- Covers the motor of a robot finger's end joint and joins it to the fork of the middle joint.
- Measure from the end joint's axis, z = 0. The fork's axis is parallel, at z = 29 mm. The palm is toward −Y.
- End drive: skirt 13.77 mm across from z = 7.2 to 13.2, key 6.9 × 1.9 mm on the palm side, board back at z = 16.
- Fork: plug 13.77 mm across from z = 16.25 to 19.5; two side tabs, 7.2 mm wide, reach up to z = 18.4. Its back wall has an opening up to 6.4 mm wide.
- A 4.2 mm flat cable runs down the back and enters at z = 16.45, where the plug's rim has a notch for it, 4.6 mm wide and 1.05 deep.
- Beyond the fork's axis lies a barrel 15 mm across that starts 7.2 mm from it. It folds 120° toward the palm and 60° back, and has a flat cable on its back.
- 12 N presses the fingertip 20 mm beyond the end joint.
- 1,200 pieces a year, for dry rooms.

Skirt and plug have the same diameter and lie only 3 mm apart, so a step between them would serve nothing. The bore is 13.8 mm right through, and a 15 mm outside leaves 0.6 mm of wall. It is turned from 303 stainless, which is stiff at that thickness, and the ends are then milled.

The drive's end has a 7 × 2 mm key notch, a cable channel 0.3 deep and a 1.2 mm slot.

At the fork's end the palm half stops at the web, 9.5 mm from the fork's axis, and the sides are notched for the tabs. Only a tongue at the back goes on, to 7 mm from that axis. A round scoop of 7.56 mm radius clears the other barrel at 120°.

A flat on the tongue, 4.6 wide and 0.45 deep, spares that barrel's cable if the joint is forced back past its 60°. Beside the tongue's opening it leaves under 0.3 mm of steel.

The model, in CadQuery:

```python
"""Middle barrel. The end joint's axis is at z = 0 and the barrel lies toward -Z, so the brief's heights are negative here: the fork's axis is at z = -29."""

import math
import cadquery as cq

KNUCKLE, MIDDLE = 16, 29  # first to second axis; third to fourth
CURL = (-60, 120)
BOND = 0.03  # play of a seat that takes retaining compound
LEAD, THIN_LEAD, EDGE = 0.3, 0.17, 0.1  # lead-in chamfers; what one of 30 degrees takes from a thin wall; broken edges
OUTSIDE, SKIRT, BORE = 15, 13.8, 13  # barrel, the housing's skirt in it, stator
SHORT_STACK = 3.5
NECK = 7.2
STATOR_AT = 7.9
END_TURNS = 1
PLATE_WEB = 1
PLATE_RIM = 1.8
DRIVER_T = 0.8
SENSOR_SOCKET = (3.8, 2.4, 0.9)
WEB, SEAT, ARM = 9.5, 10.6, 3.6  # the fork: heights of the web and the barrel's seat, and its arm
SCOOP_PLAY, SCOOP_FROM = 0.06, 7  # the scoop makes room for the other barrel when the joint is shut
OPENING, OPENING_R = ((1.2, 5), (1.2, 7.2), (3.2, 8.5)), 0.8  # the trapezoid in the fork's back wall, and in the barrel's tongue behind it
NOTCH_W, NOTCH_DEEP = 7, 2
CHANNEL_W, CHANNEL_DEEP, CHANNEL_DIP, SLOT_W = 4.6, 0.3, 2.6, 1.2  # the wide strip dips through a notch in the rim, so that a forced joint stops on metal
SEAM_W, SEAM_DEEP, SEAM = 0.4, 0.1, 4.8  # the barrels' fine stepped lines, as turned and engraved grooves
TONGUE_Z, TONGUE_FLAT, TONGUE_WINDOW = 7, 0.45, 10.2  # a barrel reaches this near to its fork's axis; the flat spares the wide strip; the window's top

R = OUTSIDE / 2
LENGTH = MIDDLE - TONGUE_Z
SLOT_AT = STATOR_AT + SHORT_STACK + END_TURNS + PLATE_WEB + PLATE_RIM + DRIVER_T + SENSOR_SOCKET[2] / 2  # from the joint's axis to the mouth of the sensor's socket, and so to the barrel's slot


def mirrored(points):
    return [*points, *[(-x, y) for x, y in reversed(points)]]


def flank(x):
    """A notch's side through a barrel's wall, from outside in; its inner edge is broken to clear the cutter's round on what enters."""
    y = math.sqrt((SKIRT / 2) ** 2 - x ** 2)
    return [(x, OUTSIDE), (x, y + 2 * EDGE), (x + 4 * EDGE, y - 5 * EDGE)]


def barrel_profile():
    """(radius, z) corners: down the outside, and up the inside. In the middle barrel, skirt and plug all but meet."""
    seam, r = -NECK - SEAM, SKIRT / 2
    return [
        (R - EDGE, -NECK),
        (R, -NECK - EDGE),
        (R, seam + SEAM_W / 2),
        (R - SEAM_DEEP, seam + SEAM_W / 2),
        (R - SEAM_DEEP, seam - SEAM_W / 2),
        (R, seam - SEAM_W / 2),
        (R, EDGE - LENGTH),
        (R - EDGE, -LENGTH),
        (r + THIN_LEAD, -LENGTH),
        (r, LEAD - LENGTH),
        (r, -NECK - LEAD),
        (r + THIN_LEAD, -NECK),
    ]


def drive_cuts(body):
    """What a drive needs of its barrel: the rim's notches, and the wide strip's channel and slot."""
    rim = cq.Workplane("XY", origin=(0, 0, -NECK))
    key = [(x, -y) for x, y in flank(NOTCH_W / 2)]
    key_notch = rim.polyline(mirrored([*key, (key[-1][0], 0)])).close().extrude(NOTCH_DEEP, both=True)
    strip_notch = (
        rim.polyline(mirrored([(CHANNEL_W / 2, OUTSIDE), (CHANNEL_W / 2, 0)]))
        .close()
        .extrude(CHANNEL_DIP, both=True)
    )
    depth = SLOT_AT + SLOT_W / 2
    channel = cq.Workplane("XY", origin=(0, R - CHANNEL_DEEP, -depth)).box(
        CHANNEL_W, 1, depth, centered=(True, False, False)
    )
    slot = (
        cq.Workplane("XZ", origin=(0, R, -SLOT_AT))
        .slot2D(CHANNEL_W, SLOT_W)
        .extrude(R - BORE / 2 + 1)
    )
    return body.cut(key_notch).cut(strip_notch).cut(channel).cut(slot)


def fork_cuts(body):
    """What a barrel's end gives up to the fork. The tabs are let in; the middle barrel goes past the web only with its tongue."""
    fork = cq.Workplane("XY", origin=(0, 0, -MIDDLE))
    side = mirrored([(y, x) for x, y in flank(ARM + BOND)])
    tabs = fork.polyline(side + [(-x, -y) for x, y in side]).close().extrude(SEAT)
    front = fork.box(2 * OUTSIDE, OUTSIDE, WEB, centered=(True, False, False)).translate((0, -OUTSIDE, 0))
    # The room that the other barrel takes when the joint is shut.
    scoop = (
        cq.Workplane("XY")
        .circle(R + SCOOP_PLAY)
        .extrude(KNUCKLE)
        .translate((0, 0, SCOOP_FROM))
        .rotate((0, 0, 0), (1, 0, 0), 180 - CURL[1])
        .translate((0, 0, -MIDDLE))
    )
    return body.cut(tabs).cut(front).cut(scoop)


def tongue_cuts(body):
    """The window in the tongue, and the flat below it."""
    window = (
        cq.Workplane("XZ", origin=(0, 0, -MIDDLE))
        .polyline(mirrored([*OPENING, (OPENING[-1][0], TONGUE_WINDOW)]))
        .close()
        .extrude(-OUTSIDE)
        .edges("|Y")
        .filter(lambda edge: edge.Center().z > OPENING[-1][1] - EDGE - MIDDLE)
        .fillet(OPENING_R)
    )
    flat = cq.Workplane("XY", origin=(0, R - TONGUE_FLAT, OPENING[-1][1] - MIDDLE - R)).box(
        CHANNEL_W, R, R, centered=(True, False, False)
    )
    return body.cut(window).cut(flat)


sleeve = cq.Workplane("XZ").polyline(barrel_profile()).close().revolve(360, (0, 0, 0), (0, 1, 0))
sleeve = drive_cuts(sleeve)
sleeve = fork_cuts(sleeve)
result = tongue_cuts(sleeve)
```
